This pinion takes the drive from a brass wheel below and hands it to a steel wheel beside it, inside a servo. It spins on a fixed, hardened 1.5 mm pin at up to 860 rpm, in grease.

Everything is measured up from the fixed face that it stands on. The brass wheel's crown, which must turn with the pinion, fills 0.1 to 2.1 mm. Its bore is keyed to the pinion's tooth form and is 3.17 mm over the grooves. The steel wheel has 49 teeth of module 0.3, 20° pressure angle and shift -0.4, and lies from 2.55 to 5.05 mm at a centre distance of 8.85 mm. The ratio is 4.9:1. A second fixed face is at 5.65 mm; leave 0.2 mm of end play.

Stalled, it passes 0.175 N·m, and its teeth push with 117 N at their pitch radius of 1.5 mm. We make 100,000 servos a year, with one in each.

Ten teeth of module 0.3 follow from the ratio. So few teeth would be undercut, so they get a shift of +0.4, which the mating wheel's -0.4 balances at 8.85 mm. Their tips are cut back by 0.045 mm to keep a land, which gives 3.75 mm across.

117 N on teeth this small needs a hard flank and a tough core: 16MnCr5, turned, reamed, hobbed, case-hardened and blackened.

The teeth run the whole 5.45 mm. Over the lowest 2.1 mm they are turned down to 3.2 mm, which makes a stub for the brass wheel. The shortened teeth drive it, the 0.03 mm press centres it, and the step above stops it.

Only 0.48 mm of steel is left between the bore and the tooth roots. Pressing the wheel on squeezes the bore there by about 0.01 mm, so I ream it to 1.53 mm. That leaves nearly 0.02 mm of running play on the pin where it is tightest.

CAD program (CadQuery, mm):

```python
"""Second pinion."""

import math
import cadquery as cq

DECK = 22.7
PRESSURE_ANGLE, BACKLASH, TIP_CUT = 20, 0.01, 0.15  # the pinions' tips are cut back by TIP_CUT modules, to leave a land
PINION_2 = (0.3, 10, 0.4, BACKLASH)


def tip_d(gear):
    return gear[0] * (gear[1] + 2 + 2 * gear[2] - (2 * TIP_CUT if gear[2] > 0 else 0))


def root_d(gear):
    return gear[0] * (gear[1] - 2.5 + 2 * gear[2])


SECOND_PIN_D = 1.5
PIN_PLAY = 0.02
CLOSURE_2 = 0.01
BORE_2 = SECOND_PIN_D + PIN_PLAY + CLOSURE_2
BUSH_PROUD = 0.1
GAP = 0.2
BREAK = 0.15
BORE_BREAK = 0.1
FACE_1, FACE_2, FACE_3, FACE_4 = 1, 1.6, 2.5, 4
STUB_2 = 3.2
STUB_PROUD = 0.1
TRAIN_PLAY, FACE_GAP = 0.2, 0.45  # every gear's end play between the cases, and the gap between faces that pass each other
CROWN_T = 2
GEAR_1_Z = DECK + 2 * BUSH_PROUD
WHEEL_1_Z = GEAR_1_Z + STUB_PROUD
WHEEL_2_Z = WHEEL_1_Z + FACE_1 + FACE_GAP
GEAR_3_Z = WHEEL_2_Z + FACE_2 + FACE_GAP
OUTPUT_TEETH_Z = GEAR_3_Z + TRAIN_PLAY / 2
OUTPUT_TEETH_TOP = OUTPUT_TEETH_Z + FACE_4
WHEEL_3_Z = OUTPUT_TEETH_TOP + FACE_GAP
TRAIN_TOP = WHEEL_3_Z + FACE_3 + 2 * GAP
CROWN_TOP = WHEEL_3_Z - FACE_GAP
HOOD_TOP = CROWN_TOP - CROWN_T - STUB_PROUD


def flank(gear, steps=4):
    """One involute flank from its foot to the tip, as (radius, degrees from the tooth's middle)."""
    module, teeth, shift, backlash = gear
    a = math.radians(PRESSURE_ANGLE)
    base = module * teeth / 2 * math.cos(a)
    half = (math.pi / 2 + 2 * shift * math.tan(a) - backlash / module) / teeth + math.tan(a) - a
    foot, tip = (math.sqrt(max(d * d / 4 / base ** 2 - 1, 0)) for d in (root_d(gear), tip_d(gear)))
    rolls = [foot + (tip - foot) * k / steps for k in range(steps + 1)]
    return [(base * math.hypot(1, t), math.degrees(half - t + math.atan(t))) for t in rolls]


def polar(radius, degrees):
    return radius * math.cos(math.radians(degrees)), radius * math.sin(math.radians(degrees))


def gear_outline(gear):
    """Involute teeth, the first one on +x."""
    side, pitch, root = flank(gear), 360 / gear[1], root_d(gear) / 2
    (foot, wide), (tip, narrow) = side[0], side[-1]
    outline = cq.Workplane("XY").moveTo(*polar(root, -wide))
    for k in range(gear[1]):
        at = k * pitch
        outline = (
            outline
            .lineTo(*polar(foot, at - wide))
            .spline([polar(r, at - a) for r, a in side[1:]], includeCurrent=True)
            .threePointArc(polar(tip, at), polar(tip, at + narrow))
            .spline([polar(r, at + a) for r, a in side[-2::-1]], includeCurrent=True)
            .lineTo(*polar(root, at + wide))
            .threePointArc(polar(root, at + pitch / 2), polar(root, at + pitch - wide))
        )
    return outline.close()


gear = PINION_2
bore = BORE_2
length = TRAIN_TOP - HOOD_TOP
stub = STUB_2
stub_l = STUB_PROUD + CROWN_T

tip, lead = tip_d(gear) / 2 + 1, stub / 2 - BREAK
turned = [(lead, 0), (tip, 0), (tip, stub_l), (stub / 2, stub_l), (stub / 2, 2 * BREAK)]
turning = cq.Workplane("XZ").polyline(turned).close().revolve(360, (0, 0, 0), (0, 1, 0))

result = (
    gear_outline(gear)
    .extrude(length)
    .cut(turning)
    .faces(">Z")
    .workplane(origin=(0, 0, length))
    .hole(bore)
    .faces("<Z or >Z")
    .edges(cq.selectors.RadiusNthSelector(0))
    .chamfer(BORE_BREAK)
)
```
